Two small ball bearings, 8 × 22 × 7 mm, share an 8 mm shaft in a robot's wrist. Their facing sides are 7 mm apart, and something has to hold the inner rings at that distance while a screw in the shaft's end clamps the whole row with up to 2 kN. The inner rings' flat faces reach from 8.8 mm diameter, where the chamfer of their bore ends, to 12.2 mm; beyond that come the seals, which stand still while the shaft turns at up to 4,330 rpm. The part slides on by hand between the two bearings. It is greased for life and can't be reached without taking the wrist apart.

A plain ring, 7 mm long, sets the distance. Its outside is 11 mm, so it stays 0.6 mm inside the edge of the inner rings and can't rub on the seals. The bore is 8.2 mm and slides freely over the 8 mm shaft; the bearings do the centring, so the ring needs no close fit.

The edges are broken by 0.2 mm, which leaves each end flat from 8.6 to 10.6 mm. The bearings' faces only start at 8.8 mm, so the contact ring is about 27 mm². The clamp's 2 kN puts 73 MPa on it, easy for C45.

What matters is that the two ends are parallel, or the screw would tilt the rings. So it is turned from bar and faced to length, then only oiled, since a coating would add to that length.

The part in build123d (millimetres):

```python
"""Bearing spacer."""

from build123d import *

SPACER_D = 11
SPACER_BORE = 8.2
SPACER_L = 7


def rounded_outline(points, on=Plane.XY):
    """A sketch through corners (x, y) or (x, y, radius)."""
    with BuildSketch(on) as outline:
        Polygon(*[p[:2] for p in points], align=None)
        for x, y, radius in (p for p in points if len(p) == 3):
            fillet(outline.vertices().sort_by_distance((x, y, 0))[0], radius)
    return outline.sketch


def turn(section, on=Plane.XY, mode=Mode.ADD):
    """Revolves a section of corners (diameter, height) or (diameter, height, radius) about the plane's normal."""
    half = rounded_outline([(d / 2, *rest) for d, *rest in section], Plane(on.origin, x_dir=on.x_dir, z_dir=-on.y_dir))
    revolve(half, Axis(on.origin, on.z_dir), mode=mode)


def stepped(z, *steps, edge=0.5, hollow=False):
    """A turned outline from z up through steps (diameter, up to), with its sharp edges chamfered."""
    way, points = -1 if hollow else 1, []
    for k, (d, top) in enumerate(steps):
        sharp = [d > 0 and (not 0 <= n < len(steps) or way * steps[n][0] < way * d) for n in (k - 1, k + 1)]
        points += [(d - 2 * way * edge, z), (d, z + edge)] if sharp[0] else [(d, z)]
        points += [(d, top - edge), (d - 2 * way * edge, top)] if sharp[1] else [(d, top)]
        z = top
    return points


def bored(z, *steps, edge=0.5):
    return stepped(z, *steps, edge=edge, hollow=True)


SPACER = stepped(0, (SPACER_D, SPACER_L), edge=0.2), bored(0, (SPACER_BORE, SPACER_L), edge=0.2)


def turn_blank(outlines):
    outside, inside = outlines
    turn(outside + inside[::-1])


with BuildPart() as spacer:
    turn_blank(SPACER)

result = spacer.part
```
